Retains the output bearing of a robot's roll joint, holds its shaft seal, and ends its travel.
- Datum: the end face of the cast link, z = 0. The link's bore is 106 mm.
- The bearing's outer ring, 90 mm outside, has its front face at z = −4. The housing round it lies 0.15 mm lower.
- Twelve M3 screws on a circle of 98 mm, every 30° from 0°, run through the housing into the link.
- Seal: for a bore of 78 mm.
- The turning side carries a stop block 9° wide, between radii of 43 and 50 mm, that sweeps 0.3 mm above z = 0. Elsewhere at those radii, that side stays above z = 3.4.
- Free travel is ±170°; it must end before ±175°. Middle of travel: block at 225°.
- Torque into the stop: 204 N m.
- 240 a year.

The stop sets the material. At a mean radius of 46.3 mm, 204 N m is 4,400 N. One lug, 6.6 mm wide and 3.1 high, meets the block over 6.6 × 2.8 mm, so the contact pressure is about 240 MPa. That is close to the yield of 6061 and about half that of 7075-T6.

The lug is 9° wide and stands at 45°, between two screws. With the block's 9° it ends travel at ±171°. It clears the rest of the turning side by 0.3 mm.

The ring itself is turned, 4 mm thick, with a 78 mm bore for the seal. It bears on the bearing, not on the housing 0.15 mm below, so the clamping always reaches the bearing. Screw heads are sunk flush because the block passes over them. The lug is left standing by milling.

CAD program (CadQuery, mm):

```python
"""Large roll clamp ring."""

import math
import cadquery as cq

LEAD = 0.5  # lead-in of bores and spigots
CLAMP_T = 4
STOP_AT = 45
STOP_W = 6.6
STOP_H = 3.1
STOP_HALF = 4.5

SEAL_BORE = 78
LIP = 50  # radius of the sensor's rim, on which the next link sits
FLANGE = 53  # radius of the housing's flange
BOLT_R, BOLT_COUNT, BOLT_FIRST = 49, 12, 0  # clamp ring into the link: circle's radius, count, first angle
BOLT_CLEAR, BOLT_SINK = 3.4, 6.8

rim = LIP - 7  # inside of the sensor's rim
bore_r = SEAL_BORE / 2
outer_r = FLANGE - 0.05


def polar(r, angle):
    return (r * math.cos(math.radians(angle)), r * math.sin(math.radians(angle)))


clamp = (
    cq.Workplane("XZ")
    .polyline([
        (bore_r + LEAD, 0),
        (outer_r, 0),
        (outer_r, -CLAMP_T + LEAD),
        (outer_r - LEAD, -CLAMP_T),
        (bore_r, -CLAMP_T),
        (bore_r, -LEAD),
    ])
    .close()
    .revolve(360, (0, 0, 0), (0, 1, 0))
)

first, last = STOP_AT - STOP_HALF, STOP_AT + STOP_HALF
stop_lug = (
    cq.Workplane("XY")
    .moveTo(*polar(rim, first))
    .lineTo(*polar(rim + STOP_W, first))
    .threePointArc(polar(rim + STOP_W, STOP_AT), polar(rim + STOP_W, last))
    .lineTo(*polar(rim, last))
    .threePointArc(polar(rim, STOP_AT), polar(rim, first))
    .close()
    .extrude(STOP_H)
)

result = (
    clamp.union(stop_lug)
    .copyWorkplane(cq.Workplane("XY"))
    .polarArray(BOLT_R, BOLT_FIRST, 360, BOLT_COUNT)
    .cskHole(BOLT_CLEAR, BOLT_SINK, 90)
)
```
